The cooking vessel of a stir-fry machine turns at up to 40 rpm with 2.5 kg of food in it, and is heated to 250 °C by a fixed induction coil under it. Design the bare vessel; distances run from the outer face of its back, along its axis.

A hub with a 70 mm flange is welded to the middle of the back and drives it with 11 N m. Two wheels carry the front on a 300 mm track, from 221 to 235. A rim ring with a 290 mm bore is welded on at 267.5. The tightest neighbour is a fixed collar, 306 inside, from 242 to 256. The coil starts at radius 161 and needs a steady gap. Food must not lodge in corners or stick, and the vessel is washed daily. 1,200 a year.

An induction coil heats a magnetic wall best, and food calls for stainless: that points to 430. The shape is round and seamless with a closed back, so it is spun from one 2 mm disc. At that thickness 11 N m shears the back by under 1 MPa at the hub's edge.

The body is 300 outside and stays straight past the wheels' track, to about 245. It clears the collar by 3 and the coil by 11.

The back turns into the wall with a 28 mm inside radius, which leaves no corner for food. Near the front the wall draws in to 290 inside, to meet the rim ring. That is 6 less than the body's bore, so the mandrel must be split to come out.

The non-stick PTFE coat goes on after welding, which would burn it.

The part in FreeCAD (millimetres):

```python
"""Drum, mouth up along Z. The outer face of its back lies at z = -90, so the brief's distances are z + 90."""

import math
import FreeCAD as App
import Part
from FreeCAD import Vector

SHEET = 1.5  # thickness of the rim ring, under which the wall ends
DRUM_D = 300
DRUM_T = 2
MOUTH = 179
MOUTH_D = 290
DRUM_BACK, DRUM_CORNER, NECK_L = -90, 30, 22


def sheet_section(points, t, radii=None):
    """Folded sheet, t thick, to the left of a line through its corners. radii: inside radius by corner; one thickness elsewhere."""
    corners = [Vector(x, 0, z) for x, z in points]
    ways = [(b - a).normalize() for a, b in zip(corners, corners[1:])]
    lefts = [Vector(-w.z, 0, w.x) for w in ways]
    edges = []
    for depth in (0, t):
        last = corners[0] + lefts[0] * depth
        for k in range(1, len(ways)):
            before, after, inside = ways[k - 1], ways[k], (radii or {}).get(k, t)
            side = 1 if lefts[k - 1].dot(after) > 0 else -1  # 1: the line turns left
            r = inside + (t - depth if side > 0 else depth)
            corner = corners[k] + (lefts[k - 1] + lefts[k]) * (depth / (1 + before.dot(after)))
            setback = r * math.tan(before.getAngle(after) / 2)
            start, end = corner - before * setback, corner + after * setback
            if (start - last).Length > 1e-6:
                edges.append(Part.LineSegment(last, start).toShape())
            centre = start + lefts[k - 1] * (side * r)
            middle = centre - (lefts[k - 1] + lefts[k]).normalize() * (side * r)
            edges.append(Part.Arc(start, middle, end).toShape())
            last = end
        edges.append(Part.LineSegment(last, corners[-1] + lefts[-1] * depth).toShape())
    edges.append(Part.LineSegment(corners[0], corners[0] + lefts[0] * t).toShape())
    edges.append(Part.LineSegment(corners[-1], corners[-1] + lefts[-1] * t).toShape())
    return Part.Face(Part.Wire(Part.sortEdges(edges)[0]))


DRUM_R = DRUM_D / 2
DRUM_LINE = [(0, DRUM_BACK), (DRUM_R, DRUM_BACK), (DRUM_R, MOUTH - NECK_L), (MOUTH_D / 2 + DRUM_T, MOUTH - 7), (MOUTH_D / 2 + DRUM_T, MOUTH - SHEET)]
DRUM_RADII = {1: DRUM_CORNER - DRUM_T, 2: 20, 3: 20}

drum = sheet_section(DRUM_LINE, DRUM_T, DRUM_RADII).revolve(Vector(0, 0, 0), Vector(0, 0, 1), 360)

result = drum
Part.show(result)
```
